A delivery robot's power board, 180 x 120 mm, needs a carrier that bridges the gap between two caster brackets. From the board's middle, the brackets' level tops begin 90.5 to each side and have tapped M3 holes 112 out, at 39 ahead and 1 behind; the board stands on six 8 mm clinch standoffs at 0 and 80 to each side, 53 ahead and behind, which need 4.2 holes. Below, a wheel's top comes within 16.5 mm of the brackets' top plane near the front edge; fitters push plugs in with about 50 N, the space is dry, and 300 are made a year.

Push on a plug, not the board's weight, is what bends this part. A flat sheet across the gap would give, so the front and rear edges are turned down 12 mm as ribs along the span. They end 4.5 above the wheel.

The sheet is 1.52 aluminium, laser-cut and bent, with no tools to buy. The body is 176 x 132; its ribs hang between the brackets with 2.5 mm free at each end. Only a flat tab on each side, 56 long, runs out over the brackets, to 240 overall, and takes two M3 screws in 3.4 holes. The tabs sit 19 ahead of the middle because the brackets' threads do.

The standoffs are pressed in, so the board is screwed down from above with no loose nuts underneath. Their holes are drilled after the laser, for a clean 4.2.

The model, in build123d:

```python
"""Electronics tray."""

from build123d import *

THIN = 1.52
THICK = 3.04
BEND_R = {THIN: 1.6, THICK: 3.5}
CLEAR = {2.5: 2.9, 3: 3.4, 4: 4.5, 5: 5.5, 6: 6.6, 8: 9}
STANDOFF_D = 4.2


def grid(xs, ys):
    return [(x, y) for x in xs for y in ys]


def both(a):
    return (-a, a)


CASTER_X = 160
CASTER_Y = 185
BRACKET_TRAY = [(-48, -8), (-48, -48), (-8, -48)]
TRAY, TRAY_Y, TRAY_TAB = (176, 132, 12), -138, 56
TRAY_HOLES = [(s * (CASTER_X + x), -CASTER_Y - y - TRAY_Y) for s in both(1) for x, y in BRACKET_TRAY[:2]]
POWER_HOLES = grid((-80, 0, 80), both(53))
Z = Vector(0, 0, 1)


def folded(line, t, plane):
    """Section of a bent sheet of thickness t about its middle line."""
    points = [Vector(*p) for p in line]
    normals = [Z.cross(b - a).normalized() for a, b in zip(points, points[1:])]
    mitres = [normals[0], *((a + b) / (1 + a.dot(b)) for a, b in zip(normals, normals[1:])), normals[-1]]
    left, right = ([p + m * (side * t / 2) for p, m in zip(points, mitres)] for side in (1, -1))
    with BuildSketch(plane) as section:
        Polygon(*right, *reversed(left), align=None)
        for k in range(1, len(points) - 1):
            inner, outer = (left[k], right[k]) if normals[k - 1].cross(normals[k]).Z > 0 else (right[k], left[k])
            fillet(section.vertices().sort_by_distance(inner)[0], BEND_R[t])
            fillet(section.vertices().sort_by_distance(outer)[0], BEND_R[t] + t)
    return section.sketch


def holes(places, d, plane=Plane.XY, depth=None):
    """Round holes square to a plane: through all, or depth to each side of it."""
    with Locations(plane), Locations(*places):
        Hole(d / 2, depth)


y = TRAY[1] / 2 - THIN / 2
with BuildPart() as tray:
    extrude(folded([(-y, -TRAY[2]), (-y, THIN / 2), (y, THIN / 2), (y, -TRAY[2])], THIN, Plane.YZ), TRAY[0] / 2, both=True)
    with BuildSketch(), Locations((0, (TRAY_HOLES[0][1] + TRAY_HOLES[1][1]) / 2)):
        RectangleRounded(2 * TRAY_HOLES[-1][0] + 16, TRAY_TAB, 5)
    extrude(amount=THIN)
    holes(TRAY_HOLES, CLEAR[3])
    holes(POWER_HOLES, STANDOFF_D)

result = tray.part
```
